- Closes the belly at each end of a robot's welded aluminium frame, where it steps up from the floor plate, and carries a motor controller.
- Datum: centreline, at the floor plate's end edge and top face; y points outward, z up.
- Frame walls: inner faces at x = ±99, lower edges rising from z = 7 at y = 0 to z = 30 at y = 20 and level from there, ending at y = 67.
- Controller, 0.42 kg, in its own IP55 case: stands on top, M4 screws at (±61, 38).
- Charging block, rear end only: hangs with its top at z = 30, M5 screws from below at (±64, 60). Driving against the dock pushes it with 320 N at z = 17.
- The body skin's inner face is near y = 94. The body drains and breathes downward.
- Road spray comes from below.
- 400 a year, half for each end.

Both ends need the same step, so one part serves both; at the front the two charging-block holes simply stay empty.

It is 3 mm 5052, which welds well to the frame walls. The blank is cut by laser, folded once, tumbled, and coated with the welded frame. Its 198 mm width fills the space between the walls, so both ends can be welded to them.

The shelf's underside lies at z = 30, where the charging block needs it. One flange with a 4 mm inside radius drops to the floor's top level and shuts the step against spray. The pan ends 27 mm short of the skin, and the body drains and breathes through that gap. Spray can still rise there and through the front pan's two empty holes; the controller's own case keeps it out.

The dock's push acts 14.5 mm below the sheet's middle: 320 × 0.0145 = 4.6 N m. Across the width less two 6.4 mm holes that is about 17 MPa.

The screw holes take clinch nuts, 5.4 mm for M4 and 6.4 mm for M5, because 3 mm of soft sheet holds too little thread.

The part in build123d (millimetres):

```python
"""End pan, drawn in its place at the robot's rear: the brief's datum lies at y = 278, z = 120. Steps up from the floor inside the body's skin; in the front one, the holes for the charging block stay empty."""

import math
from build123d import *

UP = (0, 0, 1)
DOWN = (0, 0, -1)
FORE = (0, -1, 0)
CLINCH = {4: 5.4, 5: 6.4, 6: 8.75}


def four(x, y, cx=0, cy=0):
    return [(cx + i * x, cy + j * y) for i in (-1, 1) for j in (-1, 1)]


def level(spots, z):
    return [(x, y, z) for x, y in spots]


HEM = 150
FLOOR_TOP = 120
FLOOR_END = 278
FRAME_X = 102
FRAME_Y = 345
WALL_T = 3
WALL_R = 4
WALL_BEND = WALL_T + WALL_R
PAN_TOP, HUB_DRIVE_Y = HEM + WALL_T, 316
SHELF_Z = 298
SHELF_TOP = SHELF_Z + WALL_T
CHARGER_Y = 355
CHARGER_SCREWS = [(-64, -17), (64, -17)]
STUD, WHEEL_PLUG, SENSOR_PLUG = (14, 14), (14, 12), (7, 8)  # plugs of the boxed units, across and high; they don't shape this part
UNITS = {
    "Hub drive": ((110, 58, 34), [(-61, 0), (61, 0)], {"right": (-44, 0, WHEEL_PLUG), "left": (44, 0, WHEEL_PLUG), "plus": (-20, -12, STUD), "minus": (20, -12, STUD), "bus": (-10, 14), "steering": (12, 14)},
                  [(0, -HUB_DRIVE_Y, PAN_TOP), (0, HUB_DRIVE_Y, PAN_TOP)]),
    "Network switch": ((100, 64, 28), [(-56, 0), (56, 0)], {"supply": (-40, 0), "computer": (-22, 0), "thermal": (-4, 0), "daylight": (14, 0), "radio": (36, 0)}, [(0, -112, FLOOR_TOP)]),
    "Converter 24 V": ((56, 66, 30), [(0, -39), (0, 39)], {"board": (0, -14)}, [(42, 112, FLOOR_TOP)]),
    "Converter 12 V": ((56, 66, 30), [(0, -39), (0, 39)], {"board": (0, -14)}, [(-42, 112, FLOOR_TOP)]),
    "Inertial unit": ((36, 36, 14), [(0, -24), (0, 24)], {"computer": (6, 0)}, [(50, 0, FLOOR_TOP)]),
    "Radio": ((80, 90, 14), [(0, -51), (0, 51)], {"antenna": (-30, 30), "network": (20, -30)}, [(-25, 0, FLOOR_TOP)]),
    "Computer": ((140, 110, 40), four(76, 40), {"front bus": (-54, 40), "network": (-32, 40), "inertial": (-10, 40), "scanner": (12, 40), "supply": (34, 40), "rear bus": (56, 40), "battery": (56, -10)}, [(0, -102, SHELF_TOP)]),
    "Fuse block": ((76, 44, 30), [(0, -28), (0, 28)], {"plus": (-28, -11), "minus": (-9, -11), "battery minus": (10, -11, STUD), "battery plus": (28, -11, STUD),
                   "drives": (-28, 11, STUD), "rear minus": (-9, 11, STUD), "board": (10, 11), "front minus": (28, 11, STUD)}, [(46, 122, SHELF_TOP)]),
    "Contactor": ((76, 44, 36), [(0, -28), (0, 28)], {"front": (-28, -11, STUD), "coil": (20, -11), "rear": (-18, 11, STUD), "supply": (10, 11, STUD)}, [(-46, 122, SHELF_TOP)]),
    "Sensor hub": ((84, 40, 18), [(-48, 0), (48, 0)], {k: (16 * (k // 2 - 2), 8 - 16 * (k % 2), SENSOR_PLUG) for k in range(10)}, [])}


def unit_holes(z):
    return [(x + a, y + b) for _, holes, _, spots in UNITS.values() for x, y, top in spots if top == z for a, b in holes]


def rod(d, length, at, way=UP):
    return Solid.make_cylinder(d / 2, length, Plane(at, z_dir=way))


def drill(d, depth, spots, way=DOWN, point=False):
    for at in spots:
        add(rod(d, depth, at, way), mode=Mode.SUBTRACT)
        if point:
            add(Solid.make_cone(d / 2, 0, 0.3 * d, Plane(Vector(at) + Vector(way) * depth, z_dir=way)), mode=Mode.SUBTRACT)


def slab(sketch, z0, z1, mode=Mode.ADD, plane=Plane.XY):
    extrude(plane.offset(z0) * sketch, z1 - z0, dir=plane.z_dir, mode=mode)


def oblong(w, h, r=0.0, x=0.0, y=0.0):
    with BuildSketch() as s, Locations((x, y)):
        RectangleRounded(w, h, r) if r else Rectangle(w, h)
    return s.sketch


def fold(a, b, out, way, leg, t, r):
    """A square bend and its leg, along the edge a to b of the sheet's inner face; out leaves the sheet, way is where the leg points."""
    a, out, way = Vector(a), Vector(out), Vector(way)
    at = lambda u, v: a + out * u + way * v
    s = math.sqrt(0.5)
    rim = [Edge.make_three_point_arc(at(0, 0), at(r * s, r - r * s), at(r, r)), Edge.make_line(at(r, r), at(r, r + leg)), Edge.make_line(at(r, r + leg), at(r + t, r + leg)),
           Edge.make_line(at(r + t, r + leg), at(r + t, r)), Edge.make_three_point_arc(at(r + t, r), at((r + t) * s, r - (r + t) * s), at(0, -t)), Edge.make_line(at(0, -t), at(0, 0))]
    add(Solid.extrude(Face(Wire(rim)), Vector(b) - a))


half, root = FRAME_X - WALL_T, FLOOR_END + WALL_BEND
with BuildPart() as p:
    slab(oblong(2 * half, FRAME_Y - root, 0, 0, (FRAME_Y + root) / 2), HEM, PAN_TOP)
    fold((-half, root, HEM), (half, root, HEM), FORE, DOWN, HEM - WALL_R - FLOOR_TOP, WALL_T, WALL_R)
    drill(CLINCH[4], WALL_T, level([at for at in unit_holes(PAN_TOP) if at[1] > 0], PAN_TOP))
    drill(CLINCH[5], WALL_T, [(x, CHARGER_Y + y, PAN_TOP) for x, y in CHARGER_SCREWS])

result = p.part
```
